The wearer of a toy hand holds on to a cross grip made of two shells, and this is the shell that faces the palm's floor. Measure from the grip's centreline, its rear edge and the joint between the shells. The floor lies 47 mm below the joint, and 31 mm of that must stay free for the hand. At each end a bracket's tongue, 4 mm thick and centred on the joint, enters from 56.2 to 39 mm from the centreline, between 36.4 and 50 mm from the rear edge; it has a 4.6 mm hole at 43.3 and 43 mm. The brackets' round collars, 22.4 mm across and centred on the joint 44.5 mm from the rear edge, continue the grip's ends. Four 2.2 x 9.5 mm tapping screws come through the other shell, at 43.3 and 43 mm on both sides, and on the centreline 7.3 and 45.3 mm from the rear edge; their heads seat 4.6 mm above the joint. A squeeze pushes the grip forward with 150 N. 50,000 a year.

A hollow ABS shell with 1.5 mm walls feels solid in the hand and weighs little. It is injection moulded and parted at its rim, so everything inside is formed by the core. It is 12.4 mm deep at the middle, which leaves 34.6 mm above the floor, and its ends narrow to meet the 22.4 mm collars.

The squeeze leaves through the tongues, 75 N each. Bulkheads below support them, and the outer ones rise beside each tongue, 0.26 mm clear of it front and rear. The screw boss in the tongue's hole has only 0.1 mm of play, so it meets the tongue first and takes the whole 75 N. With a lever of 2.05 mm from the bulkhead's top that is 154 N mm on 8.7 mm³, or 18 MPa, against some 40 MPa for ABS. The outer bulkheads are a second stop: half the force on 1.26 x 1.8 mm would be 17 MPa.

Four bosses with 1.65 mm pilot holes take the screws that close the grip. They rise 2 mm past the joint, and the outer two pass through the tongues' holes, so the brackets cannot pull out.

CAD program (build123d, mm):

```python
"""Grip lower."""

import functools
import math
from build123d import *

DRAFT = 0.6
WALL = 1.5  # the shell, and its bulkheads before their draft
SNUG = 0.05
SCREW_LENGTH = 9.5
PILOT = 1.7
SCREW_BOSS = 4.4
GRIP_END = 56.2
GRIP_ROWS = [(0, 0, 51.8, 12.4), (7, 2.2, 51.5, 12.3), (14, 7.3, 50.7, 12), (21, 14.3, 49.8, 11.6), (28, 21.7, 49.7, 11.2), (35, 28, 51, 11),
             (42, 32, 54, 11.1), (49, 33.3, 55.6, 11.2), (57, 33.3, 55.7, 11.2)]  # x, rear y, front y, half depth
GRIP_SCREWS = [(-43.3, 43), (43.3, 43), (0, 45.3), (0, 7.3)]
GRIP_WELL_Z, GRIP_BULKHEAD = 4.6, 51.5
TONGUE_T = 4
TONGUE_Y = (36.4, 50)
COLLAR_D = 22.4
PLAN = Plane.XY
FAR = 30  # past the shell's underside


def slope(angle):
    return math.tan(math.radians(angle))


def box(u0, u1, v0, v1):
    return [(u0, v0), (u1, v0), (u1, v1), (u0, v1)]


def grown(points, by):
    """The outline with every side moved outward. A third number on a corner is its radius."""
    corners = [Vector(*p[:2]) for p in points]
    turn = math.copysign(1, sum(a.cross(b).Z for a, b in zip(corners, corners[1:] + corners[:1])))
    out = []
    for k, corner in enumerate(corners):
        into, onward = (corner - corners[k - 1]).normalized(), (corners[(k + 1) % len(corners)] - corner).normalized()
        new = corner + Vector(into.Y + onward.Y, -into.X - onward.X) * (turn * by / (1 + into.dot(onward)))
        radius = [max(r + by * turn * math.copysign(1, into.cross(onward).Z), 0.2) for r in points[k][2:]]
        out.append((new.X, new.Y, *radius))
    return out


def outline(plane, points):
    with BuildSketch(plane) as sketch:
        Polygon(*[p[:2] for p in points], align=None)
        for u, v, radius in (p for p in points if len(p) > 2):
            fillet(sketch.vertices().sort_by_distance((u, v, 0))[0], radius)
    return sketch.sketch.face()


def disc(plane, at, d):
    with BuildSketch(plane) as sketch:
        with Locations(at):
            Circle(d / 2)
    return sketch.sketch.face()


def arch(plane, u0, u1, high, full=0.0, crest=0.0):
    """Half an oval over the line from u0 to u1. full squares its shoulders; crest shifts its top toward u1."""
    middle, half = (u0 + u1) / 2, (u1 - u0) / 2
    poles = [(-1, 0), (-0.99, 0.63 + full), (-0.507 - full + crest, 1.285 - full / 2), (0.507 + full + crest, 1.285 - full / 2), (0.99, 0.63 + full), (1, 0)]
    with BuildSketch(plane) as sketch:
        with BuildLine():
            Bezier(*[(middle + half * u, high * v) for u, v in poles])
            Line((u1, 0), (u0, 0))
        make_face()
    return sketch.sketch.face()


def pad(plane, points, start, end, draft=DRAFT, mode=Mode.ADD):
    """An outline drawn out along the plane's normal. It narrows from start to end, or widens with a negative draft."""
    return loft([outline(plane.offset(start), points), outline(plane.offset(end), grown(points, -abs(end - start) * slope(draft)))], ruled=True, mode=mode)


def post(plane, at, d, start, end, draft=DRAFT, mode=Mode.ADD):
    """A round boss, peg or hole, drafted like a pad."""
    return loft([disc(plane.offset(start), at, d), disc(plane.offset(end), at, d - 2 * abs(end - start) * slope(draft))], ruled=True, mode=mode)


def bore(plane, at, d, start, end, draft=0.5):
    """A cored hole, d across at start and widening toward end."""
    post(plane, at, d, start, end, -draft, Mode.SUBTRACT)


def rib(plane, a, b, thickness, start, end, mode=Mode.ADD):
    """A drafted wall from a to b."""
    a, b = Vector(a), Vector(b)
    aside = (b - a).normalized().cross(Vector(0, 0, thickness / 2))
    return pad(plane, [(p.X, p.Y) for p in (a - aside, b - aside, b + aside, a + aside)], start, end, 0.5, mode)


def flipped(points):
    return [(-p[0], *p[1:]) for p in points]


@functools.cache
def grip_body(inset, way):
    """The upper (way 1) or lower (way -1) half of the grip, with its parting on z = 0."""
    rows = flipped(GRIP_ROWS[:0:-1]) + GRIP_ROWS
    past = 0.6 if inset else 0.2
    sections = []
    for before, (x, rear, front, depth), after in zip([rows[0], *rows], rows, [*rows[1:], rows[-1]]):
        rear, front = (y + side * inset * math.hypot(1, (after[k] - before[k]) / (after[0] - before[0])) for y, side, k in ((rear, 1, 1), (front, -1, 2)))
        wide = max(front - rear - COLLAR_D, 0) / 30
        plane = Plane((x * (1.01 if inset else 1), 0, -way * past), (0, way, 0), (1, 0, 0))
        sections.append(arch(plane, *sorted((way * rear, way * front)), depth - inset + past, 0.1 * wide, 0.12 * wide * way))
    with BuildPart() as body:
        loft(sections)
        if not inset:
            pad(PLAN, box(-GRIP_END, GRIP_END, -FAR, 3 * FAR), 0, way * FAR, mode=Mode.INTERSECT)
    return body.part


def grip_ribs(way):
    """Bulkheads that clasp the brackets' tongues"""
    with BuildPart() as ribs:
        for side in (-1, 1):
            for x in (GRIP_BULKHEAD, GRIP_SCREWS[1][0])[:1 if way > 0 else 2]:
                rib(PLAN, (side * x, 0), (side * x, 2 * FAR), WALL, way * FAR / 2, way * (TONGUE_T / 2 + SNUG))
            for y0, y1 in ((0, TONGUE_Y[0] - 0.1), (TONGUE_Y[1] + 0.1, 2 * FAR)):
                rib(PLAN, (side * GRIP_BULKHEAD, y0), (side * GRIP_BULKHEAD, y1), WALL, way * FAR / 2, way * 0.2)
    return ribs.solids()


seat = TONGUE_T / 2 + SNUG
with BuildPart() as shell:
    add(grip_body(0, -1))
    add(grip_body(WALL, -1).cut(*grip_ribs(-1), *[post(PLAN, at, SCREW_BOSS, seat, -FAR, -DRAFT, Mode.PRIVATE) for at in GRIP_SCREWS]), mode=Mode.SUBTRACT)
    for at in GRIP_SCREWS:
        post(PLAN, at, SCREW_BOSS, seat, -1, -DRAFT)
        bore(PLAN, at, PILOT - SNUG, GRIP_WELL_Z - SCREW_LENGTH - 0.8, seat)

result = shell.part
```
